- A hinged mast folds back for carrying. This part stops it at 75° from upright and holds it there.
- All places are from the hinge axis, seen from the side.
- The mast is a 50 mm wide tube with 4 mm corner radii. Upright, its rear face is 2 mm in front of the axis.
- Below the hinge runs a fixed steel cross tube, Ø32, its axis 7.7 mm behind and 26.3 mm below. It is the only thing to build on.
- The folded mast weighs about 4 kg, centred some 400 mm from the hinge: 15 N·m.
- Indoors, visible when folded. 20,000 a year.

A flat plate on edge is enough. I stand it square to the folded mast and touching the side of the cross tube, so the mast presses along the plate and does not bend it.

That puts its middle 18.7 mm from the hinge. The mast then bears with 15 / 0.0187 = 800 N, only 6 MPa on a 36 x 4 mm section, so mild steel S235 will do and there is plenty in hand if somebody leans on the mast.

The plate is 35 mm high: 29 mm reaches from the mast's face to the line where it touches the tube, and the rest runs on past that line for the weld. At 36 mm wide it stays on the flat between the mast's rounded corners. It is blanked from sheet with 2 mm corners, then welded and powder coated with the frame.

The model, in OpenSCAD:

```openscad
// Fold stop.
//
// The origin is not the hinge axis but the middle of the edge that the mast lands on, at the face that touches the tube.
// x runs across the mast, y toward it, and z along it, away from the hinge.

$fn = 96;

MID_SHEET = 4;
FOLD_STOP = [35, 36];

high = FOLD_STOP[0];
wide = FOLD_STOP[1];

corner_r = 2;

linear_extrude(MID_SHEET)
    offset(r = corner_r)
        offset(delta = -corner_r)
            translate([-wide / 2, -high])
                square([wide, high]);
```
